Needed: a glowing blue outline round two service covers on a robot's neck, so that people see its state from a distance. 240 a year.

All centred on the cover:
- Cover: aluminium, 156 × 56 × 3. A blue LED strip, 118 × 10 and 2 thick, is stuck to the middle of its back.
- This part is taped to the cover's back, round the strip. A foam gasket is bonded behind it.
- The hand hole behind is 128 × 42, corner radius 6, and must stay free of it.
- Two 4 mm shoulder screws pass at 71 either side.
- The wall is flat for 34 mm above and below the centre.
- The stack allows 2 mm of thickness.
- Sun and rain, -25 to +50 °C.

Light enters at an inner edge and leaves at an outer one, so the part is a flat frame. Acrylic carries light well and stands the sun. Being blue itself, it also shows as an outline when the lamp is off.

It is 166 × 66, so a 5 mm border stands out round the cover on every side and stays on the flat of the wall. The inside is cut to 128 × 42, like the hand hole. The 118 × 10 strip would hardly light it. Stuck flat, an ordinary strip shines away from the cover, into the neck, and its long sides lie 16 mm from the frame's inner edge. The frame can't reach in to meet it, since the hand hole must stay free. So the cover's designer is asked to put another lamp in the strip's place: a flat ring of blue side-emitting LEDs that face outward, 127 × 41 outside, with corners of radius 6, and at most 2 thick. It lies inside the frame and in the same 2 mm plane, 0.5 mm from each of the four inner edges. The outline depends on this lamp.

The screw holes are 5 mm for the 4 mm shoulders. Over 50 K the acrylic moves about 0.17 mm against the aluminium at that distance, and tight holes could crack it.

It is laser-cut from 2 mm sheet.

The part in CadQuery (millimetres):

```python
"""Light guide."""

import cadquery as cq

NECK_COVER = (156, 56)
NECK_OPENING = (128, 42)
LIGHT_GUIDE_T = 2

SHOULDER_D = 4
NECK_COVER_SCREWS = [(-71, 0), (71, 0)]


def block(width, depth, height, radius):
    return (
        cq.Workplane("XY")
        .rect(width, depth)
        .extrude(height)
        .edges("|Z")
        .fillet(radius)
    )


def make_light_guide():
    guide = block(NECK_COVER[0] + 10, NECK_COVER[1] + 10, LIGHT_GUIDE_T, radius=8)
    opening = block(*NECK_OPENING, LIGHT_GUIDE_T, radius=6)
    screws = (
        cq.Workplane("XY")
        .pushPoints(NECK_COVER_SCREWS)
        .circle((SHOULDER_D + 1) / 2)
        .extrude(LIGHT_GUIDE_T)
    )
    return guide.cut(opening).cut(screws)


result = make_light_guide()
```
